Behind this window sit a camera and two infrared line lasers, at 22 mm either side of the middle. They must see out; people should not see in.

The window closes an opening of 80 × 33 mm, corner radius 3, in the nose of a robot's bumper. Take the floor under the robot's centre as datum. The opening's centre is at height 51.5 mm, where the bumper's outer face has a radius of 172.5 mm and leans in by 1° going up. The wall is of PC-ABS, 2.5 mm thick, and a frame round the opening is sunk 0.6 mm. The window is fitted from inside, must not push out or in, and takes knocks at 0.3 m/s. Keep everything ahead of radius 167 mm, as the bumper moves back by 4 mm toward a wall of radius 162.9 mm. We need 100,000 a year.

Polycarbonate suits both demands: it is tough, and can be dyed black to the eye yet clear to infrared. It is injection moulded in a polished tool, as any flow mark or scratch would lie in the lasers' path.

The face follows the bumper's curve and lies flush with the sunk frame, so a flat wall touches the bumper first. The outline is about 79.4 × 32.4 mm, 0.2 to 0.3 mm clear all round.

A flange 2 mm wide and 1.3 mm thick lies against the back of the bumper. A knock presses on the face from outside, so the flange is welded there; it also stops the window from coming out forward. An ultrasonic weld between two smooth faces is patchy, so the flange's front face carries a pointed ridge 0.5 mm high and 0.6 mm wide at its root, all round and 1 mm from the flange's outer edge, which melts into the bumper. The pane is 3.2 mm thick from its sunk face to the back of the flange, which makes the back one smooth surface. The mould's parting follows the curved flange.

The part in CadQuery (millimetres):

```python
"""Front window."""

from math import cos, radians, sin, tan
import cadquery as cq

THICK = 2.5
DRAFT = 0.6
PLAY = 0.2  # gap round the pane, to which the draft adds
BODY_R = 173
SKIN_DRAFT = 1
RIM_Z, TOP_Z, EDGE = 21.3, 79, 3  # white wall from rim to top, and its bevel
WINDOW_W = 80
WINDOW_H = 33
WINDOW_Z = 51.5
WINDOW_SUNK = 0.6
RIDGE_W, RIDGE_H = 0.6, 0.5  # weld ridge on the flange: width at its root, and height


def turned(*profile):
    """A solid of revolution about z from its profile (r, z)."""
    return cq.Workplane("YZ").polyline(profile).close().revolve(360, (0, 0), (0, 1))


def skin_r(z):
    return BODY_R - (z - RIM_Z) * tan(radians(SKIN_DRAFT))


def skin(inset=0):
    """The round body inside its wall, up to the bevel."""
    top = TOP_Z - EDGE - inset / 2
    return turned((0, RIM_Z), (skin_r(RIM_Z) - inset, RIM_Z), (skin_r(TOP_Z - EDGE) - inset, top), (0, top))


def window_outline(grow=0):
    return cq.Sketch().rect(WINDOW_W + 2 * grow, WINDOW_H + 2 * grow).vertices().fillet(3 + grow)


def window_prism(grow, start, end):
    """The window's outline extruded along x from start to end, narrowing by the draft on the way."""
    plane = cq.Plane(origin=(start, 0, WINDOW_Z), xDir=(0, 1, 0), normal=(end - start, 0, 0))
    return cq.Workplane(plane).placeSketch(window_outline(grow)).extrude(abs(end - start), taper=DRAFT)


def bumper_room(inset=THICK):
    bottom, top = RIM_Z - 1, TOP_Z - 4
    return turned((0, bottom), (skin_r(bottom) - inset, bottom), (skin_r(top) - inset, top), (0, top))


def weld_ridge():
    """A pointed ridge all round the flange's front face, in short flats that follow its curve."""
    y, z, radius = WINDOW_W / 2 - 3, WINDOW_H / 2 - 3, 4  # its corners; it runs 1 mm outside the opening
    sunk = 0.2  # its foot lies this deep in the flange
    half = RIDGE_W / 2 * (1 + sunk / RIDGE_H)
    upper = [(y, angle) for angle in range(0, 90, 15)] + [(y * (1 - k / 6), 90) for k in range(13)] + [(-y, angle) for angle in range(105, 181, 15)]
    sections, faces = [], []
    for way in (1, -1):  # upper half, then lower half
        for middle, angle in upper:
            section = []
            for across, proud in ((-half, -sunk), (0, RIDGE_H), (half, -sunk)):
                at_y = way * (middle + (radius + across) * cos(radians(angle)))
                at_z = WINDOW_Z + way * (z + (radius + across) * sin(radians(angle)))
                r = skin_r(at_z) - THICK + proud
                section.append(cq.Vector((r**2 - at_y**2) ** 0.5, at_y, at_z))
            sections.append(section)
    for a, b in zip(sections, sections[1:] + sections[:1]):
        for k in range(3):
            for corners in ((a[k - 1], a[k], b[k]), (a[k - 1], b[k], b[k - 1])):
                faces.append(cq.Face.makeFromWires(cq.Wire.makePolygon(corners, close=True)))
    return cq.Workplane(obj=cq.Solid.makeSolid(cq.Shell.makeShell(faces)))


pane = window_prism(-PLAY, 160, 175).intersect(skin(WINDOW_SUNK))
flange = window_prism(2, 175, 160).intersect(bumper_room())  # welded behind the bumper

result = (
    pane.union(flange)
    .cut(bumper_room(THICK + 1.3))
    .union(weld_ridge())  # melts into the bumper
)
```
